- A drone carries its satellite receiver and compass on top of a thin mast. This part joins the two.
- Datum: the mast's top end, on its axis, z up.
- Below: a carbon rod, 5 mm in diameter, ending at z = 0.
- Above: a round receiver of 30 g, 48 mm across and 13 mm high. Its underside is flat over the middle 42 mm and has no screw holes. Its lead, 3 mm thick, comes out of the underside 6 mm from the axis and runs down beside the mast.
- The receiver must sit square to the mast.
- Load: 3 N in any direction, which is ten times the receiver's weight, with constant vibration.
- The compass must not be disturbed by magnetic material.
- Outdoors, in spray mist and dew.
- 200 a year.

With no holes in the receiver and a plain rod below, both joints are glued. The part therefore needs two good bonding faces, square to each other. Turning gives both in one setting; the slot for the lead is milled afterwards.

It is 6061-T6, which is non-magnetic, and anodised against the spray.

The disc is 26 mm across and 3 mm thick, well inside the receiver's 42 mm flat. A plain disc would give about 510 mm² of glue, but it would cover the place where the lead comes out, and the receiver couldn't lie flat on it. So a slot 3.5 mm wide runs from the rim to a round end centred 6 mm from the axis. The 3 mm lead goes in from the side, and about 480 mm² of glue remains. Under the disc an 8 mm spigot reaches 4 mm down the mast. The bore is 5.1 mm, which leaves 0.05 mm all round for adhesive. That joint has π x 5 x 4 = 63 mm², so 3 N of pull is only 0.05 MPa. A sideways load is harder on it: 3 N at the receiver's middle, 11.5 mm above the middle of the joint, makes 34.5 N mm, and loads the glue at the joint's ends with about 6 x 34.5 / (5 x 4²) + 3 / (5 x 4) = 2.7 MPa. A structural epoxy holds well over 10 MPa.

The bore runs right through, so it can be drilled in one pass and surplus glue has somewhere to go. It doesn't stop the mast at z = 0, and its 0.1 mm of play over 4 mm lets the seat tilt by 1.4°. A jig must therefore hold the two square and at the right depth until the glue has set.

CAD program (build123d, mm):

```python
"""Puck seat."""

from build123d import *

MAST_D = 5
PUCK_SOCKET = 4
MAST_BORE = MAST_D + 0.1
PUCK_SEAT_OUT = [(4, -PUCK_SOCKET), (4, 0), (13, 0), (13, 3)]
LEAD_X, LEAD_SLOT = 6, 3.5  # the receiver's lead is 3 mm thick


def half_section(outside, inside=None):
    """Half the section of a round piece, to be revolved about Z."""
    inside = inside or [(0, outside[0][1]), (0, outside[-1][1])]
    with BuildSketch(Plane.XZ) as sketch:
        Polygon(*[p for p in outside if p[0]], *inside[::-1], align=None)
    return sketch.sketch


with BuildPart() as seat:
    revolve(half_section(PUCK_SEAT_OUT), Axis.Z)
    Hole(MAST_BORE / 2)
    rim, thick = PUCK_SEAT_OUT[-1]
    with BuildSketch():  # open at the rim, so that the lead goes in from the side
        SlotCenterPoint((rim, 0), (LEAD_X, 0), LEAD_SLOT)
    extrude(amount=thick, mode=Mode.SUBTRACT)

result = seat.part
```
